Between a servo motor and the ball screw of a wafer elevator sits a bellows coupling. Your part is the housing round it, which hangs the motor under the elevator's base plate, in line with the screw. One per machine, 12 a year.

The base plate is 124 mm wide. Its underside has a ring groove, 94 mm outside, 79 mm inside and 3.5 mm deep, centred on the screw, and four M6 threads on a 108 mm circle. The screw's bearing and lock nut reach 17 mm below the plate, within a 52 mm circle.

The motor has a 60 mm flange, a centring collar of 50 x 3 mm and four 5.5 mm holes on a 70 mm circle. It weighs 1.6 kg. The coupling is 40 mm across and 44 mm long, and starts 17 mm above the motor's flange. Its two clamp screws lie 13 mm off the axis, 22 and 56 mm above that flange, and are tightened from the side once the motor is on.

The lift's peak of 3,500 N on a 4 mm lead means 2.2 N m of torque. The screw's bearing takes the thrust.

Motor and screw must share one axis, so everything that centres them is round and turned. The blank is thick 6061-T6 tube; the load is only a 1.6 kg motor and 2.2 N m.

At the top a pilot of 93.95 mm, 3 mm high, enters the base plate's groove with 0.05 mm of play. At the bottom a 50 mm bore receives the motor's collar. The length follows from what lies between: 17 mm below the coupling, 44 mm of coupling, and 19 mm above it, where the lock nut needs 17. That makes 80 mm.

The body is 88 mm outside and 76 mm inside. The upper flange is 122 mm across, just within the base plate, and 10 mm thick. The lower end is 12 mm thick and holds four M5 threads for the motor.

Two 8 mm holes in the wall lie opposite the clamp screws and let a key through. A 24 mm hole, a quarter turn away, shows how the coupling stands.

CAD program (build123d, mm):

```python
"""Elevator lantern."""

import math
from build123d import *

LANTERN_CIRCLE = 108
MOTOR_CIRCLE = 70
LIFT_LANTERN = 80
LANTERN_PILOT = (94, 3)
LIFT_COUPLING = (40, 44, 14, 17)
CENTRE, CUT = [(0, 0)], Mode.SUBTRACT


def spot(axis, u, v, along):
    return {"Z": (u, v, along), "X": (along, u, v), "Y": (u, along, v)}[axis]


def polar(radius, angle):
    return radius * math.cos(math.radians(angle)), radius * math.sin(math.radians(angle))


def bolt_circle(d, count=4, start=45):
    return [polar(d / 2, start + 360 * k / count) for k in range(count)]


def around(centres, pattern):
    return [(u + du, v + dv) for u, v in centres for du, dv in pattern]


def raise_sketch(sketch, a, b, axis="Z", mode=Mode.ADD):
    plane = {"Z": Plane.XY.offset(a), "X": Plane.YZ.offset(a), "Y": Plane.XZ.offset(-a)}[axis]
    extrude(plane * sketch, amount=abs(b - a), dir=spot(axis, 0, 0, math.copysign(1, b - a)), mode=mode)


def boss(d, a, b, at=CENTRE, axis="Z", mode=Mode.ADD):
    with BuildSketch() as section:
        with Locations(*at):
            Circle(d / 2)
    raise_sketch(section.sketch, a, b, axis, mode)


def drill(d, a, b, at=CENTRE, axis="Z"):
    boss(d, a, b, at, axis, CUT)


def turned(*profile, mode=Mode.ADD):
    with BuildSketch(Plane.XZ) as section:
        Polygon(*profile, align=None)
    revolve(section.sketch, Axis.Z, mode=mode)


def clamp_screws_at(coupling):
    """Where the screws of a coupling's two hubs lie, across x."""
    d, long, hub, _ = coupling
    return [(round(d / 3), z) for z in (round(0.35 * hub), long - round(0.35 * hub))]


long = LIFT_LANTERN
coupling = LIFT_COUPLING

radius, high = LANTERN_PILOT[0] / 2 - 0.025, LANTERN_PILOT[1]
pilot = (38, -2), (43, high), (radius - 0.5, high), (radius, high - 0.5), (radius, 0)
with BuildPart() as part:
    turned(*pilot, (61, 0), (61, -10), (44, -10), (44, 0.5 - long), (43.5, -long), (25.5, -long), (25, 0.5 - long), (25, 12 - long), (38, 12 - long))
    drill(24, 0, 50, [(0, coupling[3] + coupling[1] / 2 - long)], "Y")  # sight hole
    drill(8, 0, 50, around([(0, coupling[3] - long)], clamp_screws_at(coupling)), "X")
    drill(6.6, -10, 0, bolt_circle(LANTERN_CIRCLE))
    drill(5, -long, 12 - long, bolt_circle(MOTOR_CIRCLE))

result = part.part
```
